- Top cover of a rack server. It opens without tools and closes the case electrically.
- Datum, with the cover shut: its underside z 0, server's front y 0, centre x 0.
- Side walls: outer faces x ±267.5, tops at z −0.8. Rack limit: 537 wide, 1.2 above the datum.
- It rests on flanges at front and rear. They have slots 5.8 wide, open to the front, for headed pins at (x, y) 0/±187.5, 6 and ±167, 838.
- Rear wall: inner face y 844.8. Between x ±84 it stops at z −3, and that gap must be closed. A 3 mm pin at x 0, z −9.8 points 8.8 forward.
- A bought flush latch, 20 × 75, sits at y 97.5 to 172.5 and moves the cover 14 rearward to shut it.
- Earth contact to the side walls about every 50 mm.
- 1,000 a year.

The rack leaves 1.0 mm beside each wall. Galvanised steel of 0.91 mm fits there with 0.09 mm of play, and the cover weighs about 565 × 846 × 0.91 × 7.85e-6 = 3.4 kg. It is punched on a turret and folded on a brake.

- **Skirts:** 14 mm down each side. Seventeen dimples a side, 0.3 high and 50 apart, press on the walls with 0.2 mm of spring and make the earth contact. They can bow the skirts out by as much, past the 537 mm, so the fit in the rack must be tested.
- **Rear lip:** 166 wide and 14 down, it closes the gap above the rear wall and stands 0.1 mm off it. Its 3.6 mm hole slips over the wall's pin as the cover moves back.
- **Pins:** five countersunk holes take headed pins, staked flush so that nothing rises above the sheet.
- **Latch:** it snaps into a 20 × 75 window from below, and its rim lies under the sheet.

The model, in CadQuery:

```python
"""Lid."""

import cadquery as cq

T = 1.21
MEDIUM = 0.91
HW, D, TOP = 267.5, 846, 187.8  # half width, depth and height under the lid: 537 x 188.7 with it, open rack 4 OU
REAR = D - T
SIDES = (-1, 1)
LID_PINS = [(-187.5, 6), (0, 6), (187.5, 6), (-167, 838), (167, 838)]
LID_SKIRT = 14
LID_SINK = 5.6
DIMPLE_YS, DIMPLE_Z, DIMPLE_H = range(23, D, 50), -8, 0.3  # they spring the lid's skirts 0.2 and earth its seams to the walls
LIP_W, LIP_PIN = 166, (0, 178)
CATCH_Y = 161.5


def block(x, y, z):
    return cq.Workplane("XY", origin=(x[0], y[0], z[0])).box(
        x[1] - x[0], y[1] - y[0], z[1] - z[0], centered=False
    )


def pm(half, centre=0):
    return centre - half, centre + half


def dimples(level, side):
    """A row of ribs that rise inward from a skirt's face at x = level."""
    rib = (
        cq.Workplane("XY")
        .placeSketch(cq.Sketch().rect(5 + 2 * DIMPLE_H, 2.4 + 2 * DIMPLE_H).vertices().fillet(1 + DIMPLE_H))
        .extrude(DIMPLE_H, taper=45)
        .val()
    )
    return (
        cq.Workplane(cq.Plane((level, 0, DIMPLE_Z), (0, 1, 0), (-side, 0, 0)))
        .pushPoints([(y, 0) for y in DIMPLE_YS])
        .eachpoint(lambda loc: rib.moved(loc), True)
    )


x, lip = HW + 0.09 + MEDIUM / 2, REAR - 0.1 - MEDIUM / 2

# top and side skirts
inside = block(pm(x - MEDIUM / 2), (0, D), (-LID_SKIRT, 0)).edges("|Y and >Z").fillet(MEDIUM)
body = (
    block(pm(x + MEDIUM / 2), (0, D), (-LID_SKIRT, MEDIUM))
    .edges("|Y and >Z")
    .fillet(2 * MEDIUM)
    .cut(inside)
    .cut(block(pm(LIP_W / 2 + 2), (lip - 3, D), (0, MEDIUM)))
)

# closes the middle of the rear wall
lip_inside = (
    block(pm(LIP_W / 2), (lip - 5, lip - MEDIUM / 2), (-LID_SKIRT, 0))
    .edges("|X and >Z and >Y")
    .fillet(MEDIUM)
)
rear_lip = (
    block(pm(LIP_W / 2), (lip - 5, lip + MEDIUM / 2), (-LID_SKIRT, MEDIUM))
    .edges("|X and >Z and >Y")
    .fillet(2 * MEDIUM)
    .cut(lip_inside)
)
lip_hole = (
    cq.Workplane("XZ", origin=(LIP_PIN[0], lip + MEDIUM, LIP_PIN[1] - TOP))
    .circle(3.6 / 2)
    .extrude(2 * MEDIUM)
)
body = body.union(rear_lip).cut(lip_hole)

# latch window, and holes for the headed pins, countersunk 120 degrees
body = (
    body.cut(block(pm(10), (CATCH_Y - 64, CATCH_Y + 11), (0, MEDIUM)))
    .copyWorkplane(cq.Workplane("XY", origin=(0, 0, MEDIUM)))
    .pushPoints(LID_PINS)
    .cskHole(3.3, LID_SINK, 120)
)

for s in SIDES:
    body = body.union(dimples(s * (x - MEDIUM / 2), s)).cut(dimples(s * (x + MEDIUM / 2), s))

result = body
```
